A ball screw held lengthwise at its motor end needs a support at its tail that guides it but lets it grow by 0.2 mm either way. From the outer face (x 0) and the bed (z 0), the axis lies at z 36, the 698 bearing (8 x 19 x 6) sits at x 3.5 to 9.5, and a urethane ring (24 x 16 x 14) must present its free end at x 30 to stop the carriage with up to 1,800 N, while four screw heads on a 32 mm circle run 4 mm ahead of the carriage's face. The block stands at z 8 in a seat 48 wide, milled into the floor of a channel 50 wide, on M4 threads at x 13, y ±18.5, a plate screwed to the channel closes and backs its outer face, and a cover, whose lips hang down to z 47 from y ±20.5 to ±24, rests on it at z 53 with an M4 screw at x 13; 1,200 are needed a year.

The length is a sum: 10 mm of bearing bore, 6 mm of web and 3 mm of seat for the urethane ring make 19. The ring then ends at x 30, and 11 mm of it stands free. The screw heads start 0.5 mm outside it and meet the block only after 7 mm of squeeze. The ring will bulge against them on the way, which has to be tested.

The bearing can move 0.5 mm inward before it meets the web, and outward the bore is open up to the plate. The seat for the ring is 23.2 mm, so the ring is held by 0.8 mm of squeeze with no fastener.

There are no dowels. The 4.5 mm foot holes let the block shift 0.25 mm on its M4 screws, so it is tightened where the screw's journal puts it. Two screws at 2.5 kN hold only about 750 N by friction, and the plate behind takes the rest of a crash. It is milled from 6061-T6 and bored from both ends.

CAD program (OpenSCAD, mm):

```openscad
// Tail block.

$fn = 96;

PITCH_M4 = 0.7;
CLEAR_M4 = 4.5;
LEAD_IN = 0.5;
M4_THREAD = 8.2; // depth of the blind threads
AXIS_Z = 36; // ball screw above the bed
BASE_X = -30;
SEAT_Z = 8;
COVER_UNDER = 53;
COVER_SCREW = -17; // x along the whole module, where this block's outer face is at BASE_X
CBORE_M4 = 8;
TAIL_D = 19;
HOUSING_W = 47;
SHOULDER_Z = 46.5; // it steps in under the cover's lips
RIB_W = 34;
PASSAGE_D = 14;
FOOT_Y = 18.5;
FOOT_SEAT = 42;
TAIL_X = BASE_X;
TAIL_L = 19;
TAIL_BORE = 10;
TAIL_FEET = [[13, -FOOT_Y], [13, FOOT_Y]];
BUMPER_SEAT = 23.2;
TAIL_SINK = 3;
TO_X = [0, 90, 0];
TO_MINUS_X = [0, -90, 0];
eps = 0.01;

// A closed outline from its half at +y.
function both_sides(half) =
    concat(half, [for (i = [len(half) - 1 : -1 : 0]) [-half[i][0], half[i][1]]]);

// A flat-ended hole down from the origin, open at the top.
module bore(d, depth, lead_in = 0) {
    translate([0, 0, -depth])
        cylinder(d = d, h = depth + eps);
    if (lead_in > 0)
        translate([0, 0, -lead_in])
            cylinder(r1 = d / 2, r2 = d / 2 + lead_in + eps, h = lead_in + eps);
}

// The stepped body with its screw holes, the cover's thread, the seat of the urethane ring and the screw's passage.
module bearing_block(length, feet, cover_screw, bumper_face, bumper_sink) {
    difference() {
        rotate([90, 0, 90])
            linear_extrude(length)
                polygon(both_sides([
                    [HOUSING_W / 2, SEAT_Z],
                    [HOUSING_W / 2, SHOULDER_Z],
                    [RIB_W / 2, SHOULDER_Z],
                    [RIB_W / 2, COVER_UNDER]
                ]));
        for (p = feet)
            translate([p[0], p[1], COVER_UNDER]) {
                bore(CLEAR_M4, COVER_UNDER - SEAT_Z + eps);
                bore(CBORE_M4, COVER_UNDER - FOOT_SEAT);
            }
        translate([cover_screw, 0, COVER_UNDER]) { // its core hole opens into the passage
            bore(4, M4_THREAD);
            bore(4 - PITCH_M4, COVER_UNDER - AXIS_Z);
        }
        translate([bumper_face, 0, AXIS_Z])
            rotate(bumper_face > 0 ? TO_X : TO_MINUS_X)
                bore(BUMPER_SEAT, bumper_sink, LEAD_IN);
        translate([length, 0, AXIS_Z])
            rotate(TO_X)
                bore(PASSAGE_D, length + eps);
    }
}

difference() {
    bearing_block(TAIL_L, TAIL_FEET, COVER_SCREW - TAIL_X, TAIL_L, TAIL_SINK);
    translate([0, 0, AXIS_Z])
        rotate(TO_MINUS_X)
            bore(TAIL_D, TAIL_BORE, LEAD_IN);
}
```
